Cover for the gearbox that lifts a robot's arm; 200,000 a year, two per robot. Datum: the output axis at the case's rim; z points out of the box.

- Rim: x −52.7 to 12.3, y −14 to 23.1, but only to y 13.9 where x is below −24.
- Output journal, 8 mm, passes out to z 4.7. It needs a bearing here; the gear pushes it with up to 27 N.
- Pins of 2 mm at (−16.8, 4.1) and (−6.3, 10.8) end at z 1.1 and need support.
- Motor can, x −49 to −24, axis at y −4.9: its top is at z −5.35 and must be held down. Its leads leave at x −49.5.
- The worm wheel on the first pin tops out at z −8.1 and must not climb.
- Case posts with 1.85 mm pilots at (−42.3, 11) and (−11.2, −11).
- A switch body, 6 × 4 × 7 mm, stands outside at (−17, −6.1), foot at z 2.
- Outside, a rib of the robot's torso closes round the output axis from z 2.4 to 3.4, with a hole of 11.3 mm, and holds the gearbox there.

Inside is grease.

One flat moulding can do all of these jobs if everything on it points along the pull, so the lid is a 2 mm ABS plate with bosses and fingers. An 11.1 mm boss outside fits the torso's rib with 0.1 mm all round, and lengthens the output's bore to 4.5 mm. Its lead-in takes 0.3 mm of that; 27 N on 8 × 4.2 mm is 0.80 MPa, low enough for a greased plastic bore.

Two blind holes, 1.25 mm deep, take the pins' ends. They and the journal's bore have lead-ins, because all three must be found at once when the lid goes on. One finger reaches down to 0.05 mm above the motor can; another stops 0.25 mm above the worm wheel, so the wheel stays in the worm's plane. The switch stands in a pocket 2.5 mm deep and is glued there. Two 2.4 mm holes let small tapping screws into the case's posts, and a 3 mm hole lets the motor's leads out.

The model, in CadQuery:

```python
"""Shoulder gearbox lid. The origin lies on the inside of the case's floor: the output axis is at (29, -5.6) and the case's rim at z = 25.6.
The axes point as in the brief. Entries named "launcher" are for another gearbox, and don't shape this lid."""

from math import atan2, copysign, cos, radians, sqrt, tan
import cadquery as cq

LEAST = 0.6
SMALL_CLEAR_D = 2.4
SLIP = 0.05
RUN = 0.15
INDEX_R = 5.35  # launcher only: to the five flats of its cam, which its own leaf switch reads
MODULE = 0.5
PINION_Z = 10
WORM_WHEEL_Z = 25
ARM_STEP_Z = 40
PIN_D = 2
STEP_W = 2.5
CASE_WALL = 1.3
MOTOR_D = 20.1
WORM_WHEEL_AT = (12.2, -1.5)
WORM_R = 2.75
MOTOR_H = 10.2
MOTOR_V = WORM_WHEEL_AT[1] - MODULE * WORM_WHEEL_Z / 2 - WORM_R
OUTPUT_AT = {"shoulder": (29, -5.6), "launcher": (0, 0)}
WORM_ROOM = {"shoulder": [(-22.4, -18.3, 1), (40, -18.3, 12), (40, 16.2, 13), (15, 16.2, 8), (5, 7, 3), (-22.4, 7, 1)],
             "launcher": [(-22.4, -18.3, 2.2), (19.5, -18.3, 2), (19.5, 21, 11), (1, 21, 9), (-22.4, -1, 3)]}
WORM_LID_SCREWS = [(-13.3, 5.4), (17.8, -16.6)]
WORM_DEPTH = 25.6
LID_T = 2
LID_BOSS = 2.5
STEP_H = 14.8
WORM_SINK = {"shoulder": 0, "launcher": 3.5}  # the launcher's output gear lies over its motor: floor, motor and first two wheels lie this much lower
PIN_IN_LID = 1.1
HOME_R = 5.7


def peg(u, v, d, z0, z1, draft=LEAST):
    """A round post or core pin, d across at z0, that narrows toward z1; a negative draft widens it."""
    start, way, high = cq.Vector(u, v, z0), cq.Vector(0, 0, copysign(1, z1 - z0)), abs(z1 - z0)
    if not draft:
        return cq.Solid.makeCylinder(d / 2, high, start, way)
    return cq.Solid.makeCone(d / 2, d / 2 - high * tan(radians(draft)), high, start, way)


def funnel(u, v, d, mouth, way, size):
    """The lead-in of a hole of d whose mouth opens toward `way` along z."""
    return peg(u, v, d - 0.2, mouth - way * (size + 0.1), mouth + way * 0.1, -45)


def outline(corners, inset=0.0, z=0.0):
    """A closed wire through anticlockwise corners (u, v, radius), moved inward by inset."""
    spots = [cq.Vector(u, v, 0) for u, v, _ in corners]
    bends = []
    for k, (_, _, radius) in enumerate(corners):
        come = (spots[k] - spots[k - 1]).normalized()
        go = (spots[(k + 1) % len(spots)] - spots[k]).normalized()
        turn = atan2(come.cross(go).z, come.dot(go))
        left = cq.Vector(-come.y - go.y, come.x + go.x, 0).normalized()
        spot = spots[k] + left * (inset / cos(turn / 2))
        r = radius - inset * copysign(1, turn)
        run = r * tan(abs(turn) / 2)
        bends.append((spot - come * run, spot + left * copysign(r / cos(turn / 2) - r, turn), spot + go * run))
    wire = cq.Workplane("XY", origin=(0, 0, z)).moveTo(bends[-1][2].x, bends[-1][2].y)
    for start, middle, end in bends:
        wire = wire.lineTo(start.x, start.y).threePointArc((middle.x, middle.y), (end.x, end.y))
    return wire.close().val()


def slab(corners, z0, z1, draft=1.0, inset=0.0):
    """An outline at z0, drawn to z1 with draft."""
    return cq.Solid.makeLoft([outline(corners, inset, z0), outline(corners, inset + abs(z1 - z0) * tan(radians(draft)), z1)], True)


def oblong(u0, u1, v0, v1, z0, z1, draft=1.0):
    """A rectangular block from z0 that narrows toward z1."""
    narrower = 2 * abs(z1 - z0) * tan(radians(draft))
    return (
        cq.Workplane("XY", origin=((u0 + u1) / 2, (v0 + v1) / 2, z0))
        .rect(u1 - u0, v1 - v0)
        .workplane(offset=z1 - z0)
        .rect(u1 - u0 - narrower, v1 - v0 - narrower)
        .loft(ruled=True)
    )


BOX_TOP = WORM_DEPTH + LID_T  # a worm gearbox from its floor's inside to its lid's outside


def step_gear_at(kind):
    """The step gear's pin lies one centre distance from the worm wheel's and from the output's."""
    wheel, out, reach = cq.Vector(*WORM_WHEEL_AT), cq.Vector(*OUTPUT_AT[kind]), MODULE * (PINION_Z + ARM_STEP_Z) / 2
    line = (out - wheel) * copysign(1, out.x - wheel.x)
    spot = (wheel + out) * 0.5 + cq.Vector(-line.y, line.x, 0).normalized() * sqrt(reach ** 2 - line.Length ** 2 / 4)
    return spot.x, spot.y


def switch_spot(kind):
    """The middle of the leaf switch's body on the lid; its first leaf presses 0.2 on what turns there, and meets the second 0.55 further out.
    On this lid that is an oval sleeve that turns with the arm; on the launcher's it is a cam."""
    back, r = {"shoulder": (17, HOME_R), "launcher": (16, INDEX_R)}[kind]
    return OUTPUT_AT[kind][0] - back, OUTPUT_AT[kind][1] - r - 0.4


kind = "shoulder"

(u, v), (a, b), sink = OUTPUT_AT[kind], switch_spot(kind), WORM_SINK[kind]
wheel_u, wheel_v = WORM_WHEEL_AT

lid = (
    cq.Workplane(obj=slab(WORM_ROOM[kind], WORM_DEPTH, BOX_TOP, 1, inset=-CASE_WALL))
    .union(peg(u, v, 11.1, BOX_TOP - 0.5, BOX_TOP + LID_BOSS))
    .union(oblong(a - 4.25, a + 4.25, b - 3.25, b + 3.25, BOX_TOP - 0.5, BOX_TOP + 2.5))
    # holds the motor down
    .union(oblong(-17.6, -16.2, MOTOR_V - 4, MOTOR_V + 4, WORM_DEPTH + 0.5, MOTOR_H - sink + MOTOR_D / 2 + 0.05))
    # and the worm wheel
    .union(oblong(wheel_u + 1.5, wheel_u + 3, wheel_v - 1.3, wheel_v + 1.3, WORM_DEPTH + 0.5, STEP_H - sink + STEP_W + 0.45))
)

# The leaf switch's pocket
lid = lid.cut(
    cq.Workplane("XY", origin=(a, b, BOX_TOP)).rect(6 + 2 * SLIP, 4 + 2 * SLIP).extrude(3)
)

# The output gear's journal and its lead-in
lid = lid.cut(peg(u, v, 8 + RUN - 0.1, BOX_TOP + LID_BOSS + 0.1, 20, -LEAST))
lid = lid.cut(funnel(u, v, 8 + RUN, WORM_DEPTH, -1, 0.3))

# The blind holes of the two pins, and their lead-ins
for spot in (WORM_WHEEL_AT, step_gear_at(kind)):
    lid = lid.cut(peg(*spot, PIN_D + 0.1, WORM_DEPTH, WORM_DEPTH + PIN_IN_LID + 0.15, 0))
    lid = lid.cut(funnel(*spot, PIN_D + 0.1, WORM_DEPTH, -1, 0.3))

# Screw holes
lid = lid.cut(peg(-20.5, MOTOR_V, 3, 20, 35, 0))
for spot in WORM_LID_SCREWS:
    lid = lid.cut(peg(*spot, SMALL_CLEAR_D, 20, 35, 0))

result = lid
```
